A small brushed motor drives a toy quadcopter's rotor through one pair of spur gears. Design the gear on the motor.

1. Motor shaft: 1 mm, 5 mm long from the motor's face, knurled to 1.16 mm across from 1.5 to 4.5 mm off that face. A boss 3 mm across stands 0.5 mm proud of the face.
2. Mating wheel: acetal, 55 teeth, module 0.4, 20°, profile shift −0.35, on 13.0 mm centres. Its teeth lie 1.8 to 4.0 mm off the motor's face, and it may move 0.3 mm further away.
3. Ratio: 5.5 to 1.
4. Load: 1.5 mN m at up to 34,000 rpm, in one direction.
5. It runs dry, indoors and out.
6. Quantity: 400,000 a year.

The ratio asks for 10 teeth, few enough to be undercut and weak at the root. A profile shift of +0.35 thickens them to 0.68 mm at the pitch circle and matches the wheel's −0.35, so the centres stay at 13.0 mm.

The tooth force is 1.5 mN m / 2 mm = 0.75 N. On one tooth 0.59 mm thick at its root, over a 2.2 mm face, that bends to about 5 MPa, which moulded PA6 carries easily. PA6 also runs better dry against acetal than acetal against itself.

The pinion is 3.8 mm wide, from 1.0 to 4.8 mm off the motor's face. It covers the whole knurl and keeps the wheel in full mesh when that sinks by 0.3 mm. The 0.98 mm bore presses on to the shaft, and a 0.3 mm deep lead-in starts it straight. About 1.1 mm of wall remains under the teeth.

The part in CadQuery (millimetres):

```python
"""Pinion. Pressed on the knurl of the motor's 1 mm shaft. The motor's face lies at z = 28, and its shaft points to -z"""

import math
import cadquery as cq

MODULE = 0.4
PINION_TEETH = 10
SHIFT = 0.35
BACKLASH = 0.1
MOTOR_SHAFT_D = 1
PINION_Z = 23.2
PINION_W = 3.8


def tan(degrees):
    return math.tan(math.radians(degrees))


def revolved(profile):
    """A turned shape from its points radius, z."""
    return cq.Workplane("XZ").polyline(profile).close().revolve(360, (0, 0, 0), (0, 1, 0))


def gear_outline(teeth, shift, start):
    """Involute teeth of 20 degrees, the first at the angle start."""
    pitch = MODULE * teeth / 2
    base, tip, root = pitch * math.cos(math.radians(20)), pitch + MODULE * (0.95 + shift), pitch - MODULE * (1.35 - shift)
    thick = MODULE * (math.pi / 2 + 2 * shift * tan(20)) - BACKLASH / 2
    radii = [root + (tip - root) * k / 4 for k in range(5)]

    def involute(r):
        a = math.acos(min(base / r, 1))
        return math.tan(a) - a

    def half(r):
        return thick / (2 * pitch) + involute(pitch) - involute(r)

    def point(n, side, r):
        angle = math.radians(start + 360 * n / teeth) + side * half(r)
        return r * math.cos(angle), r * math.sin(angle)

    outline = cq.Workplane("XY").moveTo(*point(0, -1, root))
    for n in range(teeth):
        outline = (
            outline
            .spline([point(n, -1, r) for r in radii[1:]], includeCurrent=True)
            .lineTo(*point(n, 1, tip))
            .spline([point(n, 1, r) for r in reversed(radii[:-1])], includeCurrent=True)
        )
        if n < teeth - 1:
            outline = outline.lineTo(*point(n + 1, -1, root))
    return outline.close()


top, bore = PINION_Z + PINION_W, MOTOR_SHAFT_D / 2 - 0.01
pinion = (
    gear_outline(PINION_TEETH, SHIFT, 0)
    .extrude(PINION_W)
    .translate((0, 0, PINION_Z))
    .cut(revolved([(0, PINION_Z), (bore, PINION_Z), (bore, top - 0.3), (bore + 0.15, top), (0, top)]))
)

result = pinion
```
